Rear wall of a laboratory chiller's frame. Points are (x,z) in mm from centre plane (positive right, seen from the front) and floor; y runs forward from its rear face.

- Base pan, x ±197, top at z 102: joined at (±177.5,48).
- Deck and rails, sides at x ±189: joined at y 14.8 and 29.8, z 411; y 24.8, z 628.
- Access plate outside, x ±190, z 55 to 429, then x ±124 to z 610; M4 screws (±109,603), (±129,421.5), (±177.5,333), (±177.5,106.5). Air and hands pass behind it.
- Top cover: rests on the wall at z 662.8; M4 screws (±109,633.5).
- M27 ports (171,527), (171,603), 32 mm nuts at y 6.5 to 12.5, 20 N each; 20 mm relief stem (171,479).
- Breaker: 15.5 mm collar (-151,611), M3 screws (-151,583.5), (-151,625.5).
- C20 inlet, 31.5 x 23.5, (-162,479); M3 screws 21 either side.
- Later nine-pin sockets: (-162,519), (-162,560).
- M4 earth stud, left side: y 26.8, z 535.
- 1,500 yearly.

The wall has to be open for air and service, yet hold the ports and mains fittings. The opening is therefore 332 mm wide up to z 414 and only 226 mm above, which leaves a strip for connections on each side. The access plate laps its edge by at least 11 mm.

I chose 1.5 mm steel DC01, laser cut, bent and powder coated, with bare seats at the rivets and the earth stud. Holes of 5.4 mm take pressed-in M4 nuts, so the covers come off from outside.

The sides turn forward 40 mm as corner posts. A 32 mm nut's corners reach 18.5 mm from the port's axis, but the post's inner face is only 18 mm away. Each nut gets a window in the post, 54 mm high to admit a spanner.

The inlet's outer screw hole ends 2.8 mm from a bend, which would pull it oval, so it is drilled after bending. The port holes end 2.75 mm from the other bend, so they are laser cut at 20 mm and opened to 27.5 mm after bending. The places for later sockets are closed by slugs on two bridges 1.5 mm wide, to be broken out.

CAD program (CadQuery, mm):

```python
"""Rear panel. Its rear face is at y = 0 and forward is -y, so the brief's y values are negative here."""

import math
import cadquery as cq

SIDES = (-1, 1)
M4 = (4, 0.7)
M20_FINE = (20, 1.5)
M27_FINE = (27, 1.5)
CLEAR_M3 = 3.4
RIVET_HOLE = 4.2
CLINCH_HOLE = 5.4
HEIGHT = 664
CASE_DEPTH = 558
SKIN = 1.2
FRAME = 1.5
PAN = 2
REAR_Y = CASE_DEPTH - SKIN
POST_X, POST_DEPTH, FRAME_LOW = 190.5, 40, 41
CASTOR_H = 100
BASE_Z = CASTOR_H + PAN
UPRIGHT_FLANGE = 24
UPRIGHT_RELIEFS = (2, 5)
NUT_WINDOWS, NUT_WINDOW_Y, NUT_WINDOW_ROUND = [(10, 54), (16, 16)], 6, 3  # in the corner post beside each port nut, for the spanner and the nut's corners
RAIL_EDGE = 171.5
SKIRT_RIVET_X, SKIRT_RIVET_Z = 177.5, 48
REAR_RIVETS = [(s * SKIRT_RIVET_X, SKIRT_RIVET_Z) for s in SIDES]
DECK_RIVET_Z, DECK_RIVET_YS, RAIL_RIVET_Z, RAIL_RIVET_Y = 411, (16, 31), 628, 26  # ys from the case's outer rear face, SKIN behind this panel's
TAB_X = 109
TAB_SCREW_Z = 633.5
OPENING_HALVES, OPENING_ZS, OPENING_ROUND = (166, 113), (66, 414, 593), 3
ACCESS_SCREWS = [(s * x, z) for s in SIDES for x, z in ((TAB_X, 603), (129, 421.5), (177.5, 333), (177.5, 106.5))]
PORT_X, SUPPLY_Z, RETURN_Z, RELIEF_Z = 171, 527, 603, 479
PORT_THREAD = M27_FINE
BREAKER_X = -151
BREAKER_Z = 604.5
BREAKER_SCREWS = 42
TOGGLE_UP = 6.5
TOGGLE_HOLE = 16
INLET_X = -162
INLET_Z = 479
INLET_SCREWS = 42
INLET_NOSE = (31.5, 23.5)
INLET_ROUND = 4
KNOCKOUT_ZS, KNOCKOUT, KNOCKOUT_EARS, KNOCKOUT_ROUND, KNOCKOUT_SLIT = (519, 560), (19, 11), (28, 3), 3, 1.1
STEM_THREAD = M20_FINE
PANEL_STUD = (-POST_X, 530, 535)  # in the rear panel's corner post, on a spot that is masked from the paint; y from the case's front

TOP = HEIGHT - SKIN
BEND = 2 * FRAME  # outside radius of a bend, and from its outside corner to where the flat begins


def drill(points, d):
    """Cutters for round holes in the sheet, at (x, z)."""
    return cq.Workplane("XZ").pushPoints(points).circle(d / 2).extrude(FRAME)


def pad(plane, origin, size, radius):
    """A rounded rectangle about the plane's origin, as thick as the sheet."""
    outline = cq.Sketch().rect(*size).vertices().fillet(radius)
    return cq.Workplane(plane, origin=origin).placeSketch(outline).extrude(FRAME)


def flange(plane, length, high):
    """A bend and its leg. The sheet arrives along the plane's x and folds toward its y; high counts from the outside corner."""
    outer, inner = (r * math.sqrt(0.5) for r in (BEND, BEND - FRAME))
    return (
        cq.Workplane(plane)
        .moveTo(-BEND, 0)
        .threePointArc((-BEND + outer, BEND - outer), (0, BEND))
        .lineTo(0, high)
        .lineTo(-FRAME, high)
        .lineTo(-FRAME, BEND)
        .threePointArc((-BEND + inner, BEND - inner), (-BEND, FRAME))
        .close()
        .extrude(length)
    )


def stepped(halves, zs):
    """Corners of the rear opening's outline, which is narrower above a step."""
    right = [(halves[0], zs[0]), (halves[0], zs[1]), (halves[1], zs[1]), (halves[1], zs[2])]
    return right + [(-x, z) for x, z in right[::-1]]


def knockout(slit):
    """A nine-pin D-sub socket's outline with its ears, grown by the slit."""
    body = pad("XZ", (0, 0, 0), [size + 2 * slit for size in KNOCKOUT], KNOCKOUT_ROUND + slit)
    ears = cq.Workplane("XZ").slot2D(*(size + 2 * slit for size in KNOCKOUT_EARS)).extrude(FRAME)
    return body.union(ears)


# Sheet, top flange and corner posts
under, over = UPRIGHT_RELIEFS
sheet = (
    cq.Workplane("XY")
    .box(2 * (POST_X - BEND), FRAME, TOP - BEND - FRAME_LOW, centered=(True, False, False))
    .translate((0, -FRAME, FRAME_LOW))
)
top_flange = flange(
    cq.Plane(origin=(under - RAIL_EDGE, 0, TOP), xDir=(0, 0, 1), normal=(1, 0, 0)),
    2 * (RAIL_EDGE - under),
    UPRIGHT_FLANGE,
)
rivets = [(y, DECK_RIVET_Z) for y in DECK_RIVET_YS] + [(RAIL_RIVET_Y, RAIL_RIVET_Z)]
post = flange(
    cq.Plane(origin=(POST_X, 0, TOP - over), xDir=(1, 0, 0), normal=(0, 0, -1)),
    TOP - over - BASE_Z - under,
    POST_DEPTH,
).cut(
    cq.Workplane("YZ", origin=(POST_X - FRAME, 0, 0))
    .pushPoints([(SKIN - y, z) for y, z in rivets])
    .circle(RIVET_HOLE / 2)
    .extrude(FRAME)
)
sheet = sheet.union(top_flange).union(post).union(post.mirror("YZ"))

# Rear opening
opening = (
    cq.Workplane("XZ")
    .polyline(stepped(OPENING_HALVES, OPENING_ZS))
    .close()
    .extrude(FRAME)
    .edges("|Y")
    .fillet(OPENING_ROUND)
)
sheet = sheet.cut(opening)

# Rivets, clinched nuts and ports
sheet = (
    sheet.cut(drill(REAR_RIVETS, RIVET_HOLE))
    .cut(drill(ACCESS_SCREWS + [(s * TAB_X, TAB_SCREW_Z) for s in SIDES], CLINCH_HOLE))
    .cut(drill([(PORT_X, z) for z in (SUPPLY_Z, RETURN_Z)], PORT_THREAD[0] + 0.5))
    .cut(drill([(PORT_X, RELIEF_Z)], STEM_THREAD[0] + 0.6))
)

# Corner posts: stud and nut windows
stud_x, stud_y, stud_z = PANEL_STUD
sheet = sheet.cut(
    cq.Workplane("YZ", origin=(stud_x, stud_y - REAR_Y, stud_z)).circle(M4[0] / 2).extrude(FRAME)
)
for z in (SUPPLY_Z, RETURN_Z):
    for size in NUT_WINDOWS:
        centre = (POST_X - FRAME, -NUT_WINDOW_Y - size[0] / 2, z)
        sheet = sheet.cut(pad("YZ", centre, size, NUT_WINDOW_ROUND))

# Breaker and inlet
screws = [
    p
    for s in SIDES
    for p in ((BREAKER_X, BREAKER_Z + s * BREAKER_SCREWS / 2), (INLET_X + s * INLET_SCREWS / 2, INLET_Z))
]
sheet = (
    sheet.cut(drill([(BREAKER_X, BREAKER_Z + TOGGLE_UP)], TOGGLE_HOLE))
    .cut(drill(screws, CLEAR_M3))
    .cut(pad("XZ", (INLET_X, 0, INLET_Z), [size + 0.6 for size in INLET_NOSE], INLET_ROUND))
)

# knock-outs for nine-pin D-sub sockets, each on two bridges
bridges = cq.Workplane("XZ").rect(FRAME, 2 * KNOCKOUT[1]).extrude(FRAME)
slits = knockout(KNOCKOUT_SLIT).cut(knockout(0)).cut(bridges)  # a slit in place of a sheared line
for z in KNOCKOUT_ZS:
    sheet = sheet.cut(slits.translate((INLET_X, 0, z)))

result = sheet
```
